Exhaust gas leaves the turbocharger horizontally at about 520 °C and has to be turned upward into a bellows.

The datum is the centre of the turbine's outlet face, with x along the gas flow, y toward the engine and z up. The outlet has a bore of 94 mm and a spigot of 99.8 x 2 mm. Its rim is 124 mm across and 8 mm thick at 106 mm diameter, with a 20 degree flank. A V-band clamps it to an equal rim on this part.

The bellows' gasket lies at x 125, z 105. Its flange is 166 mm across, with four M10 bolts from above on a 138 mm circle, at 45 degrees to x. A stay from the manifold offers an M10 bolt at x 175, z -13, with its face at y 60.

The exhaust pipe presses down with 300 N. The engine vibrates. 300 a year.

In so short a space the bend's centre-line radius is only 85 mm, less than the pipe's own 106 mm diameter. A bent tube would not do that, and would still need a rim, a flange and a boss welded on. A cored sand casting has them all in one piece. Ductile iron stands the heat and vibration, and a silicone paint protects it.

The bore is 94 mm, as at the turbine. The 6 mm wall is there for sound casting: 300 N at 125 mm makes 37.5 N m, which the pipe carries at 0.8 MPa.

A recess of 100 x 2.5 mm centres the elbow on the spigot and leaves 0.5 mm at its end, so the rims' faces meet first. The upper flange thins from 13 mm at the pipe to 10 mm at its edge. It is tapped M10 right through, where it is 11.4 mm thick.

A 10 mm web carries the stay's boss. Web and bend share one middle plane, where the mould parts.

The model, in build123d:

```python
"""Exhaust elbow."""

import math
from functools import cache
from build123d import *

BLEND = 3
TURBO_Y = -260
TURBO_Z = 635
TURBINE_END = 495
STAY_Y = -194
STAY_T = 6
STAY_HEAD = (670, 622)
EXHAUST_REACH, EXHAUST_RISE, EXHAUST_D, EXHAUST_BORE, EXHAUST_CIRCLE, FLANGE_T = 125, 105, 106, 94, 138, 12
RIM_D = 124
RIM_T = 8
FLANGE_D = 166
EXHAUST_BEND = 85
V_FLANK, V_PILOT = 20, (100, 2)  # both rims and the band; the turbine's spigot
ADD = Mode.ADD
CUT = Mode.SUBTRACT
X, Y, Z = Vector(1, 0, 0), Vector(0, 1, 0), Vector(0, 0, 1)


def polar(r, angle):
    return r * math.cos(math.radians(angle)), r * math.sin(math.radians(angle))


def circle_of(d, count, start=0):
    return [polar(d / 2, start + 360 * k / count) for k in range(count)]


def outline(corners):
    """A polygon; a third number rounds that corner."""
    with BuildSketch() as sketch:
        Polygon(*[c[:2] for c in corners], align=None)
        for u, v, r in (c for c in corners if len(c) > 2):
            fillet(sketch.vertices().sort_by_distance((u, v, 0))[0], r)
    return sketch.sketch


def disc(d, bore=0, at=(0, 0)):
    with BuildSketch() as sketch, Locations(at):
        Circle(d / 2)
        if bore:
            Circle(bore / 2, mode=CUT)
    return sketch.sketch


def wrapped(circles):
    """The outline that a band takes round circles (u, v, r), listed counter-clockwise; one with a negative radius presses on its back."""
    following = circles[1:] + circles[:1]
    leave = [math.degrees(math.atan2(b[1] - a[1], b[0] - a[0]) - math.acos((a[2] - b[2]) / math.dist(a[:2], b[:2]))) for a, b in zip(circles, following)]

    def on(c, angle):
        return Vector(*c[:2]) + Vector(*polar(c[2], angle))

    with BuildSketch() as sketch:
        with BuildLine():
            for c, after, a, b in zip(circles, following, leave[-1:] + leave, leave):
                ThreePointArc(on(c, a), on(c, a + ((b - a) % 360 - 360 * (c[2] < 0)) / 2), on(c, b))
                Line(on(c, b), on(after, b))
        make_face()
    return sketch.sketch


def shaped(section):
    return outline(section) if isinstance(section, list) else section


def bosses(d, places, way, length, mode=ADD):
    add([Solid.make_cylinder(d / 2, length, Plane(p, z_dir=way)) for p in places], mode=mode)


def holes(d, places, way, depth):
    bosses(d, places, way, depth, CUT)


def turned(profile, way=X, at=(0, 0, 0), mode=ADD):
    """Revolves a profile of (length, radius) about the axis through at."""
    plane = Plane(at, x_dir=way, z_dir=Plane(at, z_dir=way).x_dir)
    revolve(plane * shaped(profile), Axis(at, way), mode=mode)


def duct(points, d, bore, radius, mode=ADD):
    """A pipe through corner points, with bends of that centre-line radius."""
    points, edges = [Vector(p) for p in points], []
    here = points[0]
    for a, b, c in zip(points, points[1:], points[2:]):
        into, out = (b - a).normalized(), (c - b).normalized()
        half = math.radians(into.get_angle(out)) / 2
        start, end = b - into * radius * math.tan(half), b + out * radius * math.tan(half)
        edges += [Edge.make_line(here, start), Edge.make_three_point_arc(start, b + (out - into).normalized() * radius * (1 / math.cos(half) - 1), end)]
        here = end
    sweep(Plane(points[0], z_dir=points[1] - points[0]) * disc(d, bore), Wire([*edges, Edge.make_line(here, points[-1])]), mode=mode)


EXHAUST_HOLES = circle_of(EXHAUST_CIRCLE, 4, 45)
EXHAUST_PATH = [(0, 0, 0), (EXHAUST_REACH, 0, 0), (EXHAUST_REACH, 0, EXHAUST_RISE)]
STAY_HEAD_LOCAL = (STAY_HEAD[0] - TURBINE_END, STAY_Y - TURBO_Y, STAY_HEAD[1] - TURBO_Z)


def v_flank(d):
    """How thick a rim is at that diameter."""
    return RIM_T - (d - EXHAUST_D) / 2 * math.tan(math.radians(V_FLANK))


def elbow_body():
    """The elbow's outside: pipe, rim, flange, and a web with the stay's boss."""
    lug_x, lug_y, lug_z = STAY_HEAD_LOCAL
    duct(EXHAUST_PATH, EXHAUST_D, 0, EXHAUST_BEND)
    with BuildPart(mode=Mode.PRIVATE) as web:
        extrude(Plane.XZ * wrapped([(lug_x - 55, lug_z + 35, 22), (lug_x, lug_z, 20)]), 5, both=True, taper=3)
        fillet(web.edges().group_by(Axis.Y)[0] + web.edges().group_by(Axis.Y)[-1], 1.5)
    add(web.part)
    fillet(edges(Select.NEW), BLEND)
    turned([(0, 0), (0, RIM_D / 2), (v_flank(RIM_D), RIM_D / 2), (RIM_T, EXHAUST_D / 2), (RIM_T, 0)])
    turned([(0, 0), (0, FLANGE_D / 2), (FLANGE_T - 2, FLANGE_D / 2 - 0.5, 2), (FLANGE_T + 1, EXHAUST_D / 2 + 0.5, 4), (FLANGE_T + 7, EXHAUST_D / 2 - 0.5), (FLANGE_T + 7, 0)], -Z, EXHAUST_PATH[-1])
    turned([(0, 0), (0, 18.5), (5, 18.4), (5, 15, 3), (lug_y - STAY_T, 13), (lug_y - STAY_T, 0)], Y, (lug_x, 0, lug_z))


@cache
def make_exhaust_elbow():
    """Casting, parted in the plane of its bend; from the turbine's outlet."""
    lug_x, lug_y, lug_z = STAY_HEAD_LOCAL
    with BuildPart() as part:
        elbow_body()
        duct(EXHAUST_PATH, EXHAUST_BORE, 0, EXHAUST_BEND, CUT)
        holes(V_PILOT[0], [(0, 0, 0)], X, V_PILOT[1] + 0.5)
        holes(10, [(EXHAUST_REACH + x, y, EXHAUST_RISE) for x, y in EXHAUST_HOLES], -Z, FLANGE_T + 2)
        holes(10, [(lug_x, lug_y - STAY_T, lug_z)], -Y, 24)
        turned([(24, 0), (24, 4.25), (29, 4.25), (31.5, 0)], -Y, (lug_x, lug_y - STAY_T, lug_z), CUT)
    return part.part


result = make_exhaust_elbow()
```
